Design the inner lining of a carrying handle on a pool robot.

- The handle is a hollow arch, open toward the hand. The lining closes it and is what the fingers touch.
- Datum: arch's midplane x = 0; y rearward; z up along the arch.
- Arch's front mouth: half width 77 at z −20 and 59 at z 79.5, top at z 81.5; it lies at y −5.5 to −4.5.
- Inside of its rear rim: half width 115 at z −20 and 71 at z 82, top at z 86.5; it lies at y 31 at z 0 and y 22 at the top.
- Two bosses in the arch end at z 76, at x ±23, y 9, with pilots for 2.9 mm screws from below.
- The feet end on the robot's curved skin, supplied as a surface.
- Free opening for the hand: at least 100 × 35 mm.
- Load: 150 N upward from the hand. Sun, chlorine, wet hands.
- 20,000 a year.

A hand pulls up on this part with 150 N, so the load must reach the arch without hanging on the screws. Two cups, 9.4 mm across, rise to z 76 and butt against the arch's bosses. The pull passes there in compression, and the 2.9 mm screws only hold the lining in. Their heads sit in 6 mm wells on 2 mm floors, clear of the fingers.

The hidden side fits the arch's mouth and rear rim with 0.3 mm all round, and the feet follow the skin with the same gap. The touched face curves from the mouth through a throat and out to the rim, broken only by the two screw wells. Their rims lie where the fingers pull and are drawn sharp: each must get a 0.5 mm round, which the foot of the well's core pin can form. The wall is about 3 mm at the throat.

ASA stands sun and chlorine. The part is injection moulded in two plates that open along the screws, so cups and wells need no slides. A small flat at the rear of each foot gives room for a gate.

The model, in FreeCAD:

```python
"""Grip liner."""

import math

import FreeCAD as App
import Part
from FreeCAD import Vector

WALL = 3
DRAFT = 0.6  # degrees
GAP = 0.3
CLEAR = {2.9: 3.3, 3.5: 4, 4.2: 4.6}  # screw size: diameter of its clearance hole
WHEEL_Y, WHEEL_Z = 110, 69.5
BODY_X = 159
ARCH_R = 62.5
FLANK = [(-290, 100, 0, 0, 0, 0), (-272, 100, 0, 0, 0, 0), (-256, 100, 0, 0, 0, 0), (-240, 100, 0, 0, 0, 0), (-224, 100, 0, 0, 0, 0),
         (-208, 100, 0, 0, 0, 0), (-192, 90, -1, 1, -2, 1), (-175, 72, -4, 9, -7, 10), (-159, 67, -7, 21, -13, 21),
         (-143, 86, -5, 30, -19, 42), (-126, 100, 2, 49, -19, 72), (-106, 109, 8, 75, -7, 100), (-75, 117, 9, 93, 8, 114),
         (-30, 122, 0, 99, 0, 118), (30, 124, 0, 100, 0, 118), (80, 123, 8, 96, 10, 115), (112, 119, 17, 77, 26, 100),
         (134, 114, 13, 52, 22, 62), (154, 114, 5, 27, 10, 30), (175, 116, 1, 10, 3, 11), (192, 118, 0, 1, 0, 1),
         (208, 118, 0, 0, 0, 0), (224, 118, 0, 0, 0, 0), (240, 118, 0, 0, 0, 0)]
ROOF = [(-192, 92), (-169, 129), (-153, 155), (-138, 182), (-118, 205), (-92, 221), (-55, 230), (0, 233), (55, 233), (100, 229),
        (131, 217), (149, 192), (157, 167), (172, 144), (192, 112)]
CROWN = [(0, 0), (30, 0), (65, 2), (95, 5), (115, 8), (126, 12), (134, 15)]
HANDLE_AT, HANDLE_LEAN = (0, -141, 156), 15
ARCH_MOUTH = (77, 59, 79.5, 81.5, -5.5, -4.5)
ARCH_BACK = (118, 74, 85, 89.5, 31, 22)
ARCH_THROAT = (67, 53, 68.5, 70, 12, 9)
ARCH_FOOT = -20
LINER_SCREW = (23, 9, 76)
HANDLE_HEEL = 27.2  # a flat for the gate on the tip of each foot
HANDLE = App.Placement(Vector(*HANDLE_AT), App.Rotation(Vector(1, 0, 0), HANDLE_LEAN))


def taper(height, draft=DRAFT):
    return abs(height) * math.tan(math.radians(draft))


def rod(u, v, d, start, end, draft=0.0):
    """A boss or hole of diameter d at height start; it narrows toward end by the draft."""
    foot, way = Vector(u, v, start), Vector(0, 0, math.copysign(1, end - start))
    if not draft:
        return Part.makeCylinder(d / 2, abs(end - start), foot, way)
    return Part.makeCone(d / 2, d / 2 - taper(end - start, draft), abs(end - start), foot, way)


def pair(*shapes):
    """The shapes and their mirror images on the other side."""
    return [*shapes, *(s.mirror(Vector(0, 0, 0), Vector(1, 0, 0)) for s in shapes)]


def smoothed(rows, times=1):
    """Rows on the cubic B-spline that the given rows steer, twice as close each time."""
    for _ in range(times):
        middles = [[(u + v) / 2 for u, v in zip(a, b)] for a, b in zip(rows, rows[1:])]
        inner = [[(u + 6 * v + w) / 8 for u, v, w in zip(a, b, c)] for a, b, c in zip(rows, rows[1:], rows[2:])]
        rows = [rows[0], *(r for two in zip(middles, [*inner, rows[-1]]) for r in two)]
    return rows


def across(half):
    """A row from side to side, from its half that starts on the centre line."""
    return [(-p[0], *p[1:]) for p in half[:0:-1]] + list(half)


def on_loop(way, r, end=WHEEL_Y):
    """y, z and the lean in degrees at that way, rearward from the top middle, along the loop of radius r round both wheels."""
    run, half = 2 * end, 2 * end + math.pi * r
    turns, way = divmod(way + end, half)
    lean = max(way - run, 0) / r
    y, z, side = min(way, run) - end + r * math.sin(lean), r * math.cos(lean), -1 if turns % 2 else 1
    return side * y, WHEEL_Z + side * z, math.degrees(lean) + 180 * turns


def spline(points):
    """An edge through the points, evenly spaced in its parameter."""
    curve = Part.BSplineCurve()
    curve.interpolate(Points=list(points), Parameters=[float(k) for k in range(len(points))])
    return curve.toShape()


def loft(sections, ruled=False):
    return Part.makeLoft(sections, True, ruled, False, 8)


def lofted(net, depth, reach, lid=None):
    """The solid under a net of points, depth below it and reach to each side; with lid, the solid above it, up to that z."""
    rows, columns = len(net), len(net[0])

    def normal(i, j):
        along = net[i][min(j + 1, columns - 1)] - net[i][max(j - 1, 0)]
        return along.cross(net[min(i + 1, rows - 1)][j] - net[max(i - 1, 0)][j]).normalize()

    def onward(a, b, x):
        return b + (b - a) * ((x - b.x) / (b.x - a.x))

    moved = [[net[i][j] - normal(i, j) * depth for j in range(columns)] for i in range(rows)]
    sections = []
    for points in zip(*([onward(r[1], r[0], -reach), *r, onward(r[-2], r[-1], reach)] for r in moved)):
        back = [points[-1], *(Vector(p.x, p.y, lid) for p in (points[-1], points[0]) if lid), points[0]]
        sections.append(Part.Wire([spline(points), *(Part.makeLine(a, b) for a, b in zip(back, back[1:]))]))
    return loft(sections)


def flank(depth=0.0):
    """The body without its roof: nose, hollow flanks and tail."""
    net = []
    for way, x, sy, sz, cy, cz in smoothed(FLANK):
        y, z, _ = on_loop(way, ARCH_R)
        w = BODY_X - x
        top = [(u * x, y + sy + (cy - sy) * share, z + sz + (cz - sz) * share) for u, share in ((0, 1), (0.45, 0.9), (0.85, 0.35))]
        side = [(x + u * w, y + share * sy, z + share * sz) for u, share in ((0.15, 1), (0.42, 0.58), (0.64, 0.22), (1 - 5 / w, 2.6 / w), (1, 0))]
        half = top + side
        net.append([Vector(*p) for p in smoothed(across(half), 2)])
    return lofted(net, depth, BODY_X + 2.5)


def sky(depth=0.0):
    """All that lies above the robot's roof."""
    line, net = [Vector(0, *p) for p in smoothed(ROOF)], []
    for k, p in enumerate(line):
        up = Vector(1, 0, 0).cross(line[min(k + 1, len(line) - 1)] - line[max(k - 1, 0)]).normalize()
        net.append([p + Vector(x, 0, 0) - up * drop for x, drop in smoothed(across(CROWN))])
    return lofted(net, depth, CROWN[-1][0] + 3, lid=340)


def skin(depth=0.0):
    return flank(depth).cut(sky(depth))


def arch(row, inset=0.0, back=0.0):
    """A row of the handle, moved toward its opening by inset and rearward by back."""
    foot, knee_x, knee_z, top, y0, y1 = row
    return foot - inset, knee_x - inset, knee_z - inset, top - inset, y0 + back, y1 + back


def arch_between(a, b, share):
    return tuple(u + (v - u) * share for u, v in zip(a, b))


def arches(rows, legs=1.0, ruled=True):
    """The solid under a row of arches, in the handle's frame; what cuts has longer legs."""
    sections = []
    for foot, knee_x, knee_z, top, y0, y1 in rows:
        leg = lambda share, bulge: (knee_x + (foot - knee_x) * share + bulge, knee_z + (ARCH_FOOT - knee_z) * share)
        half = [(0, top), (0.35 * knee_x, top), (knee_x - 18, (knee_z + top) / 2), leg(0.04, -1), leg(0.24, 1), leg(0.58, 0.5), leg(legs, 0)]
        points = [Vector(x, y0 + (y1 - y0) * z / ARCH_BACK[3], z) for x, z in smoothed(across(half))]
        sections.append(Part.Wire([spline(points), Part.makeLine(points[-1], points[0])]))
    return loft(sections, ruled)


def handle_ground():
    """The skin under the handle's feet, with the seam's gap, in the handle's frame."""
    ground = skin(-GAP).common(Part.makeBox(280, 120, 150, Vector(-140, -190, 110)))
    return ground.transformed(HANDLE.inverse().toMatrix())


def behind_heel():
    return Part.makeBox(260, 50 - HANDLE_HEEL, 80, Vector(-130, HANDLE_HEEL, 20))


def liner_back():
    """The hidden side of the grip liner: it fits the arch's mouth in front and its rim behind."""
    rim = arch(ARCH_BACK, WALL + GAP)
    rows = [arch(ARCH_MOUTH, GAP, 0.4), arch(ARCH_MOUTH, GAP, 4), arch(ARCH_THROAT, -4, -7), arch(ARCH_THROAT, -2.6, -1),
            arch(arch_between(ARCH_THROAT, rim, 0.12), -1.8, 1.5), arch(arch_between(ARCH_THROAT, rim, 0.5), 0, 1), arch(rim, 0.7, -2.6), rim]
    return arches(rows)


def liner_face():
    """What the hand goes through."""
    rim = arch(ARCH_BACK, WALL + GAP)
    rows = [arch(ARCH_MOUTH, 0.8, -1), arch(ARCH_MOUTH, 3, 3), arch(ARCH_THROAT, -0.8, -7), arch(ARCH_THROAT, 0.5), arch(arch_between(ARCH_THROAT, rim, 0.12), 0, 4),
            arch(arch_between(ARCH_THROAT, rim, 0.5), 0, 4), arch(rim, 0, 0.4)]
    return arches(smoothed(rows), 1.04, ruled=False)


def liner_cups():
    x, y, z = LINER_SCREW
    return pair(rod(x, y, 9.4, z, z - 8, -DRAFT))


def liner_holes():
    x, y, z = LINER_SCREW
    return pair(rod(x, y, 6, z - 2, z - 12, -DRAFT).fuse(rod(x, y, CLEAR[2.9], z - 3, z + 1)))


liner = liner_back().fuse(liner_cups())
liner = liner.cut(liner_face())
liner = liner.cut(handle_ground())
liner = liner.cut([behind_heel(), *liner_holes()])

result = liner
Part.show(result)
```
